This body holds an artificial hand ahead of the wearer's own left hand, which lies inside it and enters from the thumb and palm side. Measure from the wearer's wrist centre, x forward and z up. Wrist and padding need 66 mm of width, the knuckles 80 mm from x 52 to 88. A 20 mm wide steel bar lies on top at z 28.5, with 4 mm rivets at x -24 and 12 and a 50 x 20 x 2 mm plate beneath them. A wrist ring, 50 mm across and 14 long, starts at x 135, z 2, on an axis falling 7 degrees. A battery tub, 71 x 27 x 17 mm, faces the thumb's side, 54 mm out at x 60, z 23. Its depth includes a flange of 74 x 29 x 2.5 mm. Two 2 mm electrode leads run along the far side to the ring. The battery's two 1.3 mm wires reach it on the thumb's side. Two wrist straps hang on four 3 mm rivets, at x -23.5 and 2 on the thumb's side and at x -16 and 7 on the far side. The hand's soft glove, about 54 mm inside, reaches 5 mm back over this body's front end. A 19 x 14 mm label sits inside the far wall at x 118.5, z -10.5. The hand with 1 kg in it loads the ring with 2 N m. We make 20 a year and cannot laminate.

With laminating ruled out, a form that follows wrist and knuckles and also holds a battery and a ring is best printed. Tough resin is about equally strong in every direction. The shell is printed solid, standing on its nose.

The wall is 3 mm. Over the wrist it grows to 5 mm, so that the 2 mm plate and the rivet ends lie sunk and nothing hard stands against the wearer. A raised flat carries the bar. The wall is much thinner in three places: 1.85 mm round the ring's front, where the nose steps down to 54 mm for the glove, 1.25 mm along the rim of the battery's pocket, where the glued-in tub backs it, and about 1 mm under the eye on the nose, whose bore cuts 2 mm deep into the wall. That eye should sit 1 mm further out, which leaves 2 mm.

Thumb and palm sides are cut away, because the 80 mm knuckles could not pass a closed 66 mm wrist. Only the nose stays a full ring, where the hand's load comes in. Its 50.3 mm bore leaves room for adhesive, and a shoulder behind sets the ring's depth.

The thumb side swells into a pad round the battery's pocket. On the far shoulder two eyes of 5.6 mm bore guide both leads to a 9 mm hole in the nose. A third eye and a second 9 mm hole, on the thumb's side of the nose, take the battery's wires. A 43 x 17 mm window opens the far side.

The part in CadQuery (millimetres):

```python
"""Hand shell."""

import math
from itertools import pairwise
import cadquery as cq


def polar(radius, degrees, about=(0, 0)):
    return about[0] + radius * math.cos(math.radians(degrees)), about[1] + radius * math.sin(math.radians(degrees))


PRINT_PLAY = 0.3
BAR_W = 20
BAR_CORNER_R = 6
BAR_FRONT = 52
BAR_RIVETS = (9, 45)
BAR_RIVET_D = 4
BACKING_L, BACKING_T, BACKING_X = 50, 2, sum(BAR_RIVETS) / 2
LEATHER = 2
WRIST_R, WRIST_FLAT, SHELL_T, SHELL_REAR, BAR_SEAT = 28, 8, 3, -34, 0.5
KNUCKLES = (5, 6, 13, 3, 30)
SHELL_LINING = (20, 52)  # the wall over the wrist is thicker by the backing plate, and fades out between these x
SHELL_ROWS = [
    (SHELL_REAR, 0, 0, WRIST_FLAT, 0, WRIST_R),
    (20, 0, 0, WRIST_FLAT, 0, WRIST_R),
    (52, *KNUCKLES),
    (88, *KNUCKLES),
    (110, 3, 6, 7, 1.5, 30),
    (128, 0.5, 3.3, 1.5, 0, 29.3),
    (148, 0, 0.7, 0, 0, 28.5),
]
THUMB_EDGE = [(-40, -6), (-10, -5), (14, 2), (40, 4), (80, 5.5), (105, 4.5), (116, 0.5), (123, -7), (128, -17), (131, -32)]
PALM_EDGE = [(-40, 21), (15, 22), (45, 23), (70, 17), (100, 5), (116, -6), (129, -19)]  # seen at 45 degrees from below
SHELL_WINDOW, SHELL_WINDOW_AT = (43, 17, 6), (109.5, 5.3)
LEAD_HOLE_D, LEAD_HOLE_X, LEAD_HOLE_ANGLE = 9, -13.5, 143
LEAD_EYE_X, LEAD_EYE_ANGLE, LEAD_EYE_R = -20.5, 156, 32.5
SHOULDER, SHOULDER_EYES, EYE_OUT = 48, (56, 84), 2.2  # eyes for the electrode leads
EYE_D, EYE_BORE, EYE_T = 8.4, 5.6, 2
NOSE_LABEL = (19, 14)
NOSE_LABEL_AT = cq.Plane((118.5, 24.3, -10.5), xDir=(1, -0.33, 0), normal=(-0.29, -0.88, 0.38))
REAR_STRAP_W = 16
FRONT_STRAP_W = 20
STRAP_R = WRIST_R + LEATHER / 2
WRIST_NEAR, WRIST_FAR = (-WRIST_FLAT, 0), (WRIST_FLAT, 0)
REAR_STRAP_EDGE, FRONT_STRAP_EDGE = (-26.5, -0.15, 0.14), (-5.5, -0.2, 0.16)
REAR_TAB_X, FRONT_TAB_X, TAB_RIVET, STRAP_RIVET = -23.5, -0.5, 141, 32
RIVET_HEAD_D = 9
RIVET_D = 3
RIVET_SAG = 0.25
FRAME_L = 74
FRAME_W = 29
FLANGE_T = 2.5
TUB_L = 71
TUB_W = 27
TUB_H = 17
CONTACT_Z = -7.5
RING_D = 50
RING_REAR = -6
NOSE_END, SPIGOT_D, SPIGOT_END = -1, 54, 4
BAR_CORNER = cq.Location((-33, 0, WRIST_R + BAR_SEAT))
NOSE = cq.Location((141, 0, 1.5), (0, 7, 0))
POD = cq.Location((59.5, -54, 23.3), (82, -2.3, 0))
ALONG_X = cq.Location(cq.Plane.named("YZ"))


def on_wrist(x, angle, radius):
    """A place on the round of the shell's wrist, with Z pointing outward."""
    centre = WRIST_NEAR if angle > 90 else WRIST_FAR
    return cq.Location(cq.Plane((x, *polar(radius, angle, centre)), xDir=(1, 0, 0), normal=(0, *polar(1, angle))))


def strap_middle(edge, width, angle):
    y, z = polar(STRAP_R, angle, WRIST_FAR)
    return edge[0] + width / 2 + edge[1] * z + edge[2] * y


TAB_RIVETS = [on_wrist(x, TAB_RIVET, WRIST_R - SHELL_T) for x in (REAR_TAB_X, FRONT_TAB_X + 2.5)]
STRAP_RIVETS = [
    on_wrist(strap_middle(edge, width, STRAP_RIVET), STRAP_RIVET, WRIST_R - SHELL_T)
    for edge, width in ((REAR_STRAP_EDGE, REAR_STRAP_W), (FRONT_STRAP_EDGE, FRONT_STRAP_W))
]
BACKING_DEEP = BAR_SEAT + SHELL_T + BACKING_T
BAR_RIVET_PLACES = [BAR_CORNER * cq.Location((x, 0, -BACKING_DEEP)) for x in BAR_RIVETS]
BACKING = BAR_CORNER * cq.Location((BACKING_X, 0, -BACKING_DEEP))


def shell_row(x):
    """The shell's sizes at x, faired between its rows."""
    rates = [[(v - u) / (b[0] - a[0]) for u, v in zip(a, b)] for a, b in pairwise(SHELL_ROWS)]
    slopes = [rates[0], *([2 * p * q / (p + q) if p * q > 0 else 0 for p, q in zip(a, b)] for a, b in pairwise(rates)), rates[-1]]
    k = max(sum(row[0] < x for row in SHELL_ROWS[:-1]) - 1, 0)
    h = SHELL_ROWS[k + 1][0] - SHELL_ROWS[k][0]
    t = (x - SHELL_ROWS[k][0]) / h
    return [
        (1 + 2 * t) * (1 - t) ** 2 * a + t * (1 - t) ** 2 * h * p + t * t * (3 - 2 * t) * b + t * t * (t - 1) * h * q
        for a, b, p, q in zip(SHELL_ROWS[k], SHELL_ROWS[k + 1], slopes[k], slopes[k + 1])
    ]


def on_shoulder(x, angle, out):
    """A point that stands out over the shell's far shoulder."""
    _, y, z, wide, high, r = shell_row(x)
    return x, *polar(r + out, angle, (y + wide, z + high))


def shell_form(wall, lining=0):
    """The hand shell as a closed tube, less wall, and lowered by lining at the wrist: a loft through even steps between its rows."""
    first, last, sections = SHELL_ROWS[0][0] - wall, SHELL_ROWS[-1][0], []
    for at in (first + (last - first) * k / 24 for k in range(25)):
        _, y, z, wide, high, r = shell_row(at)
        fade = min(max((at - SHELL_LINING[0]) / (SHELL_LINING[1] - SHELL_LINING[0]), 0), 1)
        r, z, quarter = r - wall, z - lining * (1 + math.cos(math.pi * fade)) / 2, []
        for s in ((high + math.pi * r / 2 + wide) * (i + 0.5) / 8 for i in range(8)):
            turn = min(max((s - high) / r, 0), math.pi / 2)
            quarter.append((wide + r * math.cos(turn) - max(s - high - math.pi * r / 2, 0), min(s, high) + r * math.sin(turn)))
        half = quarter + [(-u, v) for u, v in quarter[::-1]]
        points = [cq.Vector(at, y + way * u, z + way * v) for way in (1, -1) for u, v in half]
        edge = cq.Edge.makeSpline(points[24:] + points[:24], periodic=True, parameters=list(range(33)))
        sections.append(cq.Wire.assembleEdges([edge]))
    return cq.Workplane(obj=cq.Solid.makeLoft(sections))


def rounded(length, width, radius):
    return cq.Sketch().rect(length, width).vertices().fillet(radius)


def rod(place, diameter, start, end):
    """A cylinder along the Z of a place, from start to end."""
    return cq.Workplane(cq.Plane(place)).workplane(offset=start).circle(diameter / 2).extrude(end - start)


nose = NOSE * ALONG_X
pod = cq.Plane(POD)
below = cq.Plane((0, 0, 0), xDir=(1, 0, 0), normal=(0, -1, 1))


def behind(body, offset):
    """The part of a body that lies behind a plane across the nose."""
    return body.cut(cq.Workplane(cq.Plane(nose)).workplane(offset=offset).rect(200, 200).extrude(100))


shell = behind(shell_form(0), NOSE_END).union(rod(nose, SPIGOT_D, NOSE_END, SPIGOT_END))
shell = shell.union(
    cq.Workplane(pod)
    .workplane(offset=-FLANGE_T)
    .placeSketch(
        rounded(FRAME_L + 0.6, FRAME_W + 0.8, 2),
        rounded(FRAME_L + 11, FRAME_W + 1.6, 8).moved(cq.Location((0, 0, FLANGE_T - 36))),
    )
    .loft()
)
shell = shell.union(
    cq.Workplane(cq.Plane(BAR_CORNER)).center(BAR_FRONT / 2 + 1, 0).rect(BAR_FRONT - 2, BAR_W).extrude(-2)
)
eyes = [
    nose * cq.Location((*polar(LEAD_EYE_R, LEAD_EYE_ANGLE), LEAD_EYE_X)),
    *[cq.Location(on_shoulder(x, SHOULDER, EYE_OUT)) * ALONG_X for x in SHOULDER_EYES],
]
for eye in eyes:
    shell = shell.union(rod(eye, EYE_D, -EYE_T / 2, EYE_T / 2)).cut(rod(eye, EYE_BORE, -EYE_T / 2, EYE_T / 2))
shell = shell.cut(behind(shell_form(SHELL_T, BACKING_T), RING_REAR - 2))

# Open toward thumb and palm, with a window over the far strut
for plane, edge, depth in ((cq.Plane.named("XZ"), THUMB_EDGE, 44), (below, PALM_EDGE, -70)):
    shell = shell.cut(
        cq.Workplane(plane)
        .moveTo(*edge[0])
        .spline(edge[1:], includeCurrent=True)
        .lineTo(edge[-1][0], -50)
        .lineTo(edge[0][0], -50)
        .close()
        .extrude(depth)
    )
shell = shell.cut(
    cq.Workplane("XZ")
    .workplane(offset=-10)
    .placeSketch(rounded(*SHELL_WINDOW).moved(cq.Location((*SHELL_WINDOW_AT, 0))))
    .extrude(-50)
)

# Seat of the wrist ring, holes for the leads, and land for the label
shell = shell.cut(rod(nose, RING_D + 0.3, RING_REAR, RING_REAR + 20))
shell = shell.cut(rod(nose, RING_D - 4, RING_REAR - 3, RING_REAR + 3))
for angle in (LEAD_HOLE_ANGLE, 180 - LEAD_HOLE_ANGLE):
    shell = shell.cut(rod(nose * cq.Location((0, 0, LEAD_HOLE_X), (0, 90, angle)), LEAD_HOLE_D, 22, 34))
shell = shell.union(cq.Workplane(NOSE_LABEL_AT).placeSketch(rounded(*NOSE_LABEL, 1)).extrude(-3))

# Pocket of the battery frame, with a notch for its contacts
shell = shell.cut(
    cq.Workplane(pod).placeSketch(rounded(TUB_L + PRINT_PLAY, TUB_W + PRINT_PLAY, 1.6)).extrude(-TUB_H - 0.1)
)
shell = shell.cut(cq.Workplane(pod).center(TUB_L / 2 + 4, 0).rect(14, 23).extrude(CONTACT_Z - 3.6))

# The backing plate and the rivets' inner heads lie sunk under the pad
shell = shell.cut(
    cq.Workplane(cq.Plane(BACKING))
    .workplane(offset=BACKING_T)
    .placeSketch(rounded(BACKING_L + 2 * PRINT_PLAY, BAR_W + 2 * PRINT_PLAY, BAR_CORNER_R))
    .extrude(-2 * BACKING_T)
)
for place in TAB_RIVETS + STRAP_RIVETS:
    shell = shell.cut(rod(place, RIVET_HEAD_D, -RIVET_SAG - BACKING_T - 1, -RIVET_SAG))
for places, d in ((TAB_RIVETS + STRAP_RIVETS, RIVET_D + 0.2), (BAR_RIVET_PLACES, BAR_RIVET_D + 0.4)):
    for place in places:
        shell = shell.cut(rod(place, d, -7, 7))

result = shell
```
